This cover closes the front of a hand dispenser's housing, 22.3 mm wide inside at its front and 24.7 mm at the upper end, from x 36 to 169 (x from the housing's lower end, z from the tip axis, front negative); 20,000 a year, wiped with isopropanol. Screws of 2.2 mm hold it at x 32.5, y ±7.5, face z −6.5, and at x 92, y 7.5, face z 0. Behind it a rack 7.2 mm wide, front face z −14.5, travels 50 mm, with a 4.2 mm screw head on it that is at x 88 when up and reaches z −16.3; its slider's lug, 4.5 mm wide and at x 151 to 160.5 when up, must stop at both ends. The slider's plate, 13.5 mm wide, runs outside from z −19.2, at x 145 to 160.5 when up. A 4 mm lever travels with the rack; when shut and up, it passes through the face at x 54 to 64, and it opens only below the cover; behind the cover its 9.2 mm keel, at z −14.3, must stay shut. The cover also supports a drum (18.4 mm at x 111, 19.4 mm at x 158, 16.3 mm at x 166) and a 2.4 mm pivot (x 166, z −13.2), hooks the head at x 95, z 3, against an upward pull of 40 N, reaches behind the head's lip at x 170.6, z −22, and stops an 11.6 mm wide pawl beside the rack at x 95 to 101 with 33 N.

So many guides on one face call for a moulding. Polycarbonate keeps the 2 mm face stiff although two slots cut it. All ribs stand along the pull; only the pivot's bore needs a side pin.

The slider's slot is 59.5 mm long: 9.5 mm of lug plus 50 mm of travel. Its edges continue inward as rails to z −14.6, 0.1 mm from the rack. The same rails keep the lever's keel shut, and a ramp at their lower end closes a lever left half open.

Ribs 7.5 mm apart guide the rack, and cradles beside them carry the drum with 0.15 mm of play. Two lugs reach down into the foot for its screws. Two keys, which stand 0.8 mm past z 3, catch the head.

Twelve fixed teeth stand on each side of the rack. The pawl overlaps each row by 1.95 mm, so 33 N gives 33 / (3.9 × 0.3) = 28 MPa, well below the material's strength.

The model, in build123d:

```python
"""Front cover."""

import functools
import math
from build123d import *

WALL, DRAFT, FINE_DRAFT = 2, 1, 0.6
PLAY = 0.15  # on each side of a moulded running fit
STROKE = 50
SETTINGS = 10
PITCH = 0.5
FRONT, PARTING = -19, -14
HANDLE = [(0, 14.2, 15.3, 14.5, FRONT, 5), (11, 14.2, 15.3, 14.5, FRONT, 5), (33, 12.8, 14, 13, FRONT, 5),
          (150, 12.8, 14, 12, FRONT, 5), (159, 12.9, 14, 11, -20.8, 6.8), (168, 13.9, 14, 11, -24, 10),
          (172, 14, 14, 11, -24.5, 10.5)]
GRIP_START, SEAM_Z, SEAM_X, SEAM_R, TONGUE_L = 88, 3, 169, 3, 1.6
KEY_X, KEY_Y, KEY_T, KEY_H = 94.4, (6.6, 9), 1.8, 0.8  # the head's bosses snap behind these two keys
FOOT_Z, STEP_X, STEP_Z = -8, 37, -13
SCREW_Y = 7.5
CLEAR_D = 2.4
HEAD_BORE = 4.6
BOSS_D = 4.4
FOOT_SCREWS, HEAD_SCREW = (32.5, -8.5, -6.5), (92, -6.7, 0)  # x, seat of the head, face on the housing
JOURNAL_X = 110.5
THRUST_X = 160
BRIDGE_X = 164.7
BRIDGE_T = 3
SLOT_W, LEVER_SLOT_END = 4.8, 70
DRUM_R = 9.7
STAR_R = 8.2
MODULE = 0.6
TEETH = 22
WHEEL_Z = -MODULE * TEETH
PIVOT_D = 2.4
PAWL_W = 11.6
RACK_X, RACK_W, RACK_TOP, RACK_BOTTOM = 88, 7.2, -11.6, -14.5
TOOTH_X = 95.3
TOOTH_DEPTH = 0.3
TOOTH_LAND = 0.07
LOCK_Z = -10.9  # the cover's fixed teeth, which stop the pawl when less than a dose is left
SLIDER_X = 158
SLIDER_LUG = (-7, 2.5)
KEEL_W = 9.2


def outline(half, back, shoulder, front, chin):
    """Control points of a section's back, side, front and other side.

    The sides lean by the draft; back and front are the squarer the less they rise."""
    ends = []
    for tip, rise in ((back, shoulder), (front, -chin)):
        square = min(max(1 - abs(rise) / half, 0), 0.8)
        side = [(1, 0)] + [(u + (1 - u) * square, v + (1.02 - v) * square) for u, v in ((1, 0.45), (0.765, 0.9), (0.295, 1.2))]
        side = [(u, tip - rise + v * rise) for u, v in side]
        side = [(u * (half - v * math.tan(math.radians(DRAFT))), v) for u, v in side]
        ends.append(side + [(-u, v) for u, v in side[::-1]])
    return [ends[0], [ends[0][-1], ends[1][-1]], ends[1][::-1], [ends[1][0], ends[0][0]]]


def handles(points, steps):
    """Cubic spans through the points, which join smoothly and never overshoot them."""
    rates = [(b - a) / h for a, b, h in zip(points, points[1:], steps)]
    inner = [Vector([min((p + q) / 2, 3 * p, 3 * q, key=abs) * (p * q > 0) for p, q in zip(a, b)])
             for a, b in zip(rates, rates[1:])]
    slopes = [rates[0], *inner, rates[-1]]
    return [[a, a + p * h / 3, b - q * h / 3, b] for a, b, p, q, h in zip(points, points[1:], slopes, slopes[1:], steps)]


def body(rows, plane=Plane.YZ.offset):
    """A smooth loft through the rows; plane gives each row's plane from its place."""
    steps = [math.dist(a, b) for a, b in zip(rows, rows[1:])]
    rings = [[[plane(at).from_local_coords(p) for p in edge] for edge in outline(*sizes)] for at, *sizes in rows]
    faces = [Face(Wire([Edge.make_bezier(*edge) for edge in ring])) for ring in (rings[0], rings[-1])]
    for edges in zip(*rings):
        faces += map(Face.make_bezier_surface, zip(*[handles(points, steps) for points in zip(*edges)]))
    return Solid(Shell(faces))


def inset(rows, wall):
    return [(x, half - wall, back - wall, shoulder - wall, front + wall, chin - wall)
            for x, half, back, shoulder, front, chin in rows]


@functools.cache
def handle():
    return body(HANDLE)


@functools.cache
def channel(wall=WALL):
    """The room in the housing, open to the front and at both ends."""
    rows = [(*row[:4], -40, 5) for row in inset(HANDLE, wall)]
    return body([(-3, *rows[0][1:]), *rows[1:-1], (175, *rows[-1][1:])])


@functools.cache
def head_zone():
    """What the orange head takes of the handle, seen from the side."""
    with BuildPart() as zone:
        with BuildSketch(Plane.XZ) as side:
            Polygon((GRIP_START, SEAM_Z), (SEAM_X - 1, SEAM_Z), (SEAM_X + 1, -40), (220, -40), (220, 60),
                    (GRIP_START - 2, 60), align=None)
            fillet([v for v in side.vertices() if abs(v.Y - SEAM_Z) < 0.1], SEAM_R)
        extrude(amount=40, both=True)
    return zone.part


@functools.cache
def foot_mouth():
    """The open front of the foot, where the tip goes in."""
    with BuildPart() as mouth:
        with BuildSketch(Plane.XZ):
            with BuildLine():
                Polyline((STEP_X + 9, FRONT - 2), (STEP_X + 9, -40), (-30, -40), (-30, FOOT_Z), (12, FOOT_Z))
                Spline((12, FOOT_Z), (25, -11.3), (STEP_X - 1, STEP_Z), tangents=((1, 0), (1, -0.05)))
                Line((STEP_X - 1, STEP_Z), (STEP_X - 0.5, -16))
                Spline((STEP_X - 0.5, -16), (STEP_X + 3.5, FRONT), (STEP_X + 9, FRONT - 2), tangents=((0.2, -1), (1, -0.3)))
            make_face()
        extrude(amount=40, both=True)
    return mouth.part


def wall(x, y, z, draft=FINE_DRAFT):
    """A block between the limits x and y at height z[0], which widens by the draft on its way to z[1]."""
    grow = 2 * abs(z[1] - z[0]) * math.tan(math.radians(draft))
    return Solid.make_loft([Pos(sum(x) / 2, sum(y) / 2, at) * Wire.make_rect(abs(x[1] - x[0]) + g, abs(y[1] - y[0]) + g)
                            for at, g in zip(z, (0, grow))], ruled=True)


def post(x, y, z, d, draft=FINE_DRAFT):
    """A round post or hole of diameter d at height z[0], which widens by the draft on its way to z[1]."""
    high = z[1] - z[0]
    plane = Plane((x, y, z[0]), z_dir=(0, 0, high))
    return Solid.make_cone(d / 2, d / 2 + abs(high) * math.tan(math.radians(draft)), abs(high), plane)


def rod(x, r, z=0):
    """A cylinder along X."""
    return Solid.make_cylinder(r, x[1] - x[0], Plane((x[0], 0, z), x_dir=(0, 0.6, 0.8), z_dir=(1, 0, 0)))


def pair(shape):
    return [shape, shape.mirror(Plane.XZ)]


def taper(length):
    return length * math.tan(math.radians(FINE_DRAFT))


def saw_teeth(first, count, crest, base):
    """The outline of a row of teeth whose steep flanks face the upper end, +X."""
    flanks, root = [first + k * PITCH for k in range(count)], crest - TOOTH_DEPTH
    points = [p for x in flanks for p in ((x - PITCH, root), (x - TOOTH_LAND, crest), (x, crest))]
    return [(first - PITCH, base), (flanks[-1], base), *points[::-1]]


floor, rail, slot = FRONT - 7, RACK_BOTTOM - 0.1, (-SLOT_W / 2, SLOT_W / 2)
(tube_x, tube_seat, tube_face), (lug_x, lug_seat, lug_face) = HEAD_SCREW, FOOT_SCREWS
top, tongue = (BRIDGE_X, BRIDGE_X + BRIDGE_T), (-20.85, -22)
# Rails, rack guides, cradles and the screw's tube
with BuildPart() as ribs:
    add(wall((STEP_X - 2, SLIDER_X + 4), (-3.8, 3.8), (rail, floor)))
    add(wall((STEP_X - 2, STEP_X + 2.5), (-14, 14), (rail, floor)))
    add(wall((SLIDER_X - 12, SLIDER_X + 4.5), (-9, 9), (FRONT + WALL + 0.1, floor)))
    add(pair(wall((RACK_X + 4, THRUST_X - 2), (RACK_W / 2 + PLAY, 5), (RACK_TOP - 0.5, floor))))
    for x, r in ((JOURNAL_X, DRUM_R - taper(THRUST_X - JOURNAL_X)), (THRUST_X - 2.7, DRUM_R)):
        add(pair(wall((x, x + 1.7), (RACK_W / 2 + 0.4, 8.3), (-5, floor)) - rod((x - 1, x + 3), r + PLAY)))
    add(wall(top, (-14, 14), (PARTING, floor)))
    add(wall((BRIDGE_X + 1, SEAM_X + 2), (-2.5, 2.5), (tongue[0], floor), 0))
    add(wall(top, (-6.5, 6.5), (-4.5, floor)) - rod((THRUST_X, SEAM_X), STAR_R + PLAY))
    add(post(tube_x, SCREW_Y, (tube_face, floor), BOSS_D + 0.2))
    add(post(tube_x, SCREW_Y, (tube_seat + 1.4, floor), HEAD_BORE + 1.8))
    add(pair(wall((KEY_X - 1, KEY_X + KEY_T + 1), KEY_Y, (tube_face, floor))))
    add(pair(wall((TOOTH_X - 1, TOOTH_X + 7), (RACK_W / 2 + 0.25, KEY_Y[0] + 0.2), (LOCK_Z - 0.5, floor))))
# The keys that lock the head, and the fixed teeth beside the rack
with BuildPart() as catches:
    with BuildSketch(Plane.XZ.offset(KEY_Y[0])):
        low, high = KEY_X + 0.05, KEY_X + KEY_T - 0.05
        Polygon((low, tube_face), (high, tube_face), (high, SEAM_Z - 0.1), (low + 0.4, SEAM_Z + KEY_H),
                (low, SEAM_Z + KEY_H), align=None)
    extrude(amount=KEY_Y[1] - KEY_Y[0])
    with BuildSketch(Plane.XZ.offset(RACK_W / 2 + 0.25)):
        Polygon(*saw_teeth(TOOTH_X + PITCH + 0.1, SETTINGS + 2, LOCK_Z, LOCK_Z - 0.5), align=None)
    extrude(amount=(PAWL_W - RACK_W) / 2)
# A lug that reaches into the foot for its screw
with BuildPart() as lug:
    add(wall((lug_x - 2.6, STEP_X + 1.4), (SCREW_Y - 2.2, SCREW_Y + 2.8), (lug_face, -16)))
    add(wall((lug_x - 4, STEP_X - 0.9), (0, 14), (lug_seat, floor)), mode=Mode.SUBTRACT)
    add(post(lug_x, SCREW_Y, (lug_seat - 1, lug_face + 1), CLEAR_D), mode=Mode.SUBTRACT)
with BuildPart() as openings:
    # Slots for lever and slider, and the slider's channel in the flare
    add(wall((STEP_X - 3, LEVER_SLOT_END), slot, (floor, PARTING)))
    add(wall((SLIDER_X - STROKE + SLIDER_LUG[0], SLIDER_X + SLIDER_LUG[1]), slot, (floor, PARTING)))
    add(wall((SLIDER_X - 14, SLIDER_X + 2.8), (-7.3, 7.3), (FRONT - 0.05, floor), 5))
    # Ramp for the lever's keel, groove for the rack's screw, the screw's well and the pivot's bore
    with BuildSketch(Plane.XZ):
        Polygon((STEP_X - 2, rail - 1.6), (STEP_X + 3, rail + 0.4), (STEP_X - 2, rail + 0.4), align=None)
    extrude(amount=KEEL_W / 2 + 0.4, both=True)
    add(wall((LEVER_SLOT_END - 1, SLIDER_X - STROKE), slot, (FRONT + WALL + 0.2, PARTING)))
    add(post(tube_x, SCREW_Y, (tube_seat, floor), HEAD_BORE - 0.2))
    add(post(tube_x, SCREW_Y, (tube_seat - 1, 1), CLEAR_D - 0.1))
    add(rod((BRIDGE_X - 1, SEAM_X), PIVOT_D / 2 + 0.1, WHEEL_Z))
with BuildPart() as cover:
    add(handle())
    add([head_zone(), foot_mouth(), wall((-5, 180), (-20, 20), (1, 20), 0)], mode=Mode.SUBTRACT)
    add(wall((-5, STEP_X - 1), (-20, 20), (5, floor), 0), mode=Mode.SUBTRACT)
    add(channel(WALL + 0.1), mode=Mode.INTERSECT)
    room = [(x, half + 1.2, *rest) for x, half, *rest in inset(HANDLE[2:], WALL)]
    add(body(room) - ribs.part, mode=Mode.SUBTRACT)
    add(openings.part, mode=Mode.SUBTRACT)
    add(wall((BRIDGE_X + 1, SEAM_X + TONGUE_L), (-2.5, 2.5), tongue, 0))  # tongue under the head's lip
    add(pair(lug.part) + pair(catches.part))

result = cover.part
```
